Please design the shelf that holds a small air reservoir beside the upright post of a slewing machine. Two shelves are used, one above the other.

Measured from the post's axis:
- the post is a steel pipe, 159 mm outside;
- the reservoir is 178 mm across and its axis is 196 mm away;
- the reservoir's two mounting ears, 6 mm thick, lie on top of the shelves. Each has two holes for M10 x 16 bolts, 112 mm out and 64 mm to either side.

The reservoir weighs 5.6 kg, plus fittings. It gets a jolt whenever the machine swings against its end stop. It must come off without disturbing the post, and its barrel must not rub on the shelf. Yearly need: 48.

A flat shelf is enough for a load this small, so the shape follows the two round neighbours. It is laser-cut from 10 mm S235 and welded to the post.

One edge is hollowed to the pipe's 159 mm and wraps about 50° to each side, which gives a seam some 140 mm long and sets the shelf's distance from the post's axis. The shelf can still slide along the pipe and turn round it, so a jig with the hole pattern of the reservoir's two ears holds both shelves while they are tacked. The opposite edge is hollowed to 184 mm, so the reservoir has 3 mm of air all round. Between the two hollows the web is still 24.5 mm wide.

The bolts are 16 mm long and pass a 6 mm ear, which leaves 10 mm of thread: exactly the plate's thickness. The holes are therefore tapped M10 in the shelf, and no nuts have to be held underneath. The plate is 160 mm wide, so each thread's axis lies 16 mm from the side edge. The corners are rounded to 5 mm.

The part in CadQuery (millimetres):

```python
"""Saddle."""

import cadquery as cq

PIPE_D = 159
TANK_R = 196
TANK_D = 178
TANK_WALL = 3
SADDLE_T = 10
SADDLE_W = 160
SADDLE_IN = 50
SADDLE_OUT = 130
SADDLE_HOLE = (112, 64)
SADDLE_BOLT = 10

SADDLE_HOLES = [(SADDLE_HOLE[0], y * SADDLE_HOLE[1]) for y in (-1, 1)]

shelf = (
    cq.Workplane("XY", origin=(SADDLE_IN, 0, 0))
    .box(SADDLE_OUT - SADDLE_IN, SADDLE_W, SADDLE_T, centered=(False, True, False))
    .edges("|Z")
    .fillet(SADDLE_T / 2)
    .faces(">Z")
    .workplane(origin=(0, 0, 0))
    .pushPoints([(0, 0)])
    .hole(PIPE_D)
    .pushPoints([(TANK_R, 0)])
    .hole(TANK_D + 2 * TANK_WALL)
    .pushPoints(SADDLE_HOLES)
    .hole(SADDLE_BOLT)
)

result = shelf
```
